Nurses steady and lift a chair's drip pole with one hand, often in wet gloves. The bare tube is thin and slippery.

- The grip sits on a polished stainless tube, 20 mm outside, and is put on over the tube's open end.
- It must stay in place without screws or sharp edges.
- One gloved hand must fit on it, and must not slip off upward or downward.
- It is wiped with disinfectant several times a day.
- Required: 600 a year, with a tool simple enough to pay back at that number.

A soft sleeve that holds by its own stretch needs no fastener. The bore is 19.4 mm for the 20 mm tube, so the TPE is stretched by 3% and grips all round. How firmly it holds when wet is still to be tested.

The length is 102 mm. Between the two end flanges 92 mm remain, about the width of a hand. The flanges are 28 mm in diameter and stop the hand from sliding either way. A short cone leads from each to a 24 mm waist, and the middle swells to 27 mm to fill the palm.

The shape is round about its axis, with no undercut between two mould halves that meet in a plane through the axis. Two core pins form the bore. Walls run from 2.3 mm at the waist to 4.3 mm at the flanges, thin enough to cool without deep sink marks. Such a small, simple tool suits the quantity.

The part in CadQuery (millimetres):

```python
"""Grip."""

import cadquery as cq

GRIP_LENGTH = 102
GRIP_BORE = 19.4
GRIP_FLANGE = 28
GRIP_WAIST = 24
GRIP_BELLY = 27

bore, flange, waist, end = GRIP_BORE / 2, GRIP_FLANGE / 2, GRIP_WAIST / 2, GRIP_LENGTH / 2
result = (
    cq.Workplane("XZ")
    .moveTo(waist, end - 8)
    .lineTo(flange, end - 5)
    .lineTo(flange, end)
    .lineTo(bore, end)
    .lineTo(bore, -end)
    .lineTo(flange, -end)
    .lineTo(flange, 5 - end)
    .lineTo(waist, 8 - end)
    .threePointArc((GRIP_BELLY / 2, 0), (waist, end - 8))
    .close()
    .revolve(360, (0, 0, 0), (0, 1, 0))
)
```
